It closes one end of a linear carriage and holds two oiled felts that wipe the guide rods. Datum: carriage end face x = 0, middle y = 0, machine bed z = 0.

- Rods: 6 mm, at y ±19, z 39.5.
- Felts: 9.1 wide, 7.6 high, 6 thick, from y ±20.9 outward at rod height, pressed on the rods' outer sides.
- The beam passes below: up to z 43. It is 45 wide up to z 31.5 and at most 41.4 above that, where the rods stand out of its sides to y ±22.
- M3 threads in the carriage at y ±26.5, z 49.5.
- Four adjusting screws at z 50.5 must stay reachable with the cap on: y ±13 with 7 mm heads, y ±4.5 with 5.5 mm heads, standing out to x 7. The cap comes off without removing them.
- Carriage end: 82 wide, z 29 to 57.5.
- In a hard stop the end block comes to x 8.3.
- Oil and light dust; 3,000 a year.

The cap straddles the beam like a bridge, with narrow webs between screw heads and constant contact with oil. I mould it in glass-filled nylon, which is stiff and stands oil.

It is 8 thick, just under the 8.3 left in a hard stop and 1 mm beyond the highest screw head. The outline is 64 wide, from z 32.5 to 54.5, inside the carriage's end. The opening for the beam is 46 wide and reaches z 43.8, so it clears the rods by 1 at each side and the beam by 0.8 above.

Slots 7.8 and 6.2 wide surround the adjusting screws and are open at the top. A key reaches every screw, and the cap draws off endways over their heads.

The felts lie in pockets 6 deep in the back, open towards the rods, with 2 mm of wall in front; the carriage's face shuts them in. Two M3 heads are sunk 4.5. Pockets and two relieving hollows all open to the back, so a two-plate mould parted at that face makes it.

The part in CadQuery (millimetres):

```python
"""End cap. x = 0 is the face on the carriage."""

import math

import cadquery as cq

SIDES = (-1, 1)
DRAFT = 0.5  # degrees, on mouldings
CLEAR = {3: 3.4, 4: 4.5, 5: 5.5}  # clearance holes, ISO 273
BEAM_R = 0.5
ROD_Z = 39.5
TENSION_Y, TENSION_Z = 13, 50.5  # the outer adjusting screws; all four stand at this height
LOCK_Y = 4.5
CAP_W, CAP_T, CAP_Z0, CAP_Z1, CAP_R = 64, 8, 32.5, 54.5, 2.5
CAP_WALL, CAP_OPEN_W, CAP_OPEN_Z = 2, 46, 43.8
CAP_NOTCHES = ((TENSION_Y, 7.8), (LOCK_Y, 6.2))  # middle and width, round the heads of the screws
CAP_SCREW_Y, CAP_SCREW_Z, CAP_SINK_D, CAP_SINK = 26.5, 49.5, 6.2, 4.5
CAP_HOLLOW_Y, CAP_HOLLOW_W = 20.2, 3
WIPER_Y0 = 20.9
WIPER_Y1 = 30
WIPER_H = 7.6
WIPER_T = 6


def mirrored(*points):
    return [(side * a, b) for a, b in points for side in SIDES]


def cap_hollows():
    """What the mould's core leaves open in the back of an end cap: two hollows and the wipers' pockets."""
    profile = (
        cq.Sketch()
        .push(mirrored((CAP_HOLLOW_Y, (CAP_OPEN_Z + CAP_Z1) / 2)))
        .rect(CAP_HOLLOW_W, CAP_Z1 - CAP_OPEN_Z - 2 * CAP_WALL)
        .reset()
        .vertices()
        .fillet(BEAM_R)
        .reset()
    )
    hollows = cq.Workplane("YZ").placeSketch(profile).extrude(WIPER_T, taper=DRAFT)
    pockets = (
        cq.Workplane("YZ")
        .pushPoints(mirrored(((WIPER_Y0 + WIPER_Y1) / 2, ROD_Z)))
        .rect(WIPER_Y1 - WIPER_Y0, WIPER_H)
        .extrude(WIPER_T, taper=DRAFT)
    )
    return hollows.union(pockets)


outline = cq.Sketch().rect(CAP_W, CAP_Z1 - CAP_Z0).vertices().fillet(CAP_R).reset()
cap = (
    cq.Workplane("YZ", origin=(0, 0, (CAP_Z0 + CAP_Z1) / 2))
    .placeSketch(outline)
    .extrude(CAP_T, taper=DRAFT)
)

# the opening widens towards the front by the draft
spread = 2 * CAP_T * math.tan(math.radians(DRAFT))
open_h = 2 * (CAP_OPEN_Z - CAP_Z0)
opening = (
    cq.Workplane("YZ", origin=(0, 0, CAP_Z0))
    .rect(CAP_OPEN_W, open_h)
    .workplane(offset=CAP_T)
    .rect(CAP_OPEN_W + spread, open_h + spread)
    .loft(ruled=True)
)
cap = cap.cut(opening)

for y, width in CAP_NOTCHES:
    notches = (
        cq.Workplane("YZ")
        .pushPoints(mirrored((y, CAP_Z1)))
        .slot2D(2 * (CAP_Z1 - TENSION_Z) + width, width, 90)
        .extrude(CAP_T, taper=-DRAFT)
    )
    cap = cap.cut(notches)

cap = cap.cut(cap_hollows())

sinks = (
    cq.Workplane("YZ")
    .workplane(offset=CAP_T - CAP_SINK)
    .pushPoints(mirrored((CAP_SCREW_Y, CAP_SCREW_Z)))
    .circle(CAP_SINK_D / 2)
    .extrude(CAP_SINK, taper=-DRAFT)
)
holes = (
    cq.Workplane("YZ")
    .pushPoints(mirrored((CAP_SCREW_Y, CAP_SCREW_Z)))
    .circle(CLEAR[3] / 2)
    .extrude(CAP_T)
)
cap = cap.cut(sinks).cut(holes)

result = cap
```
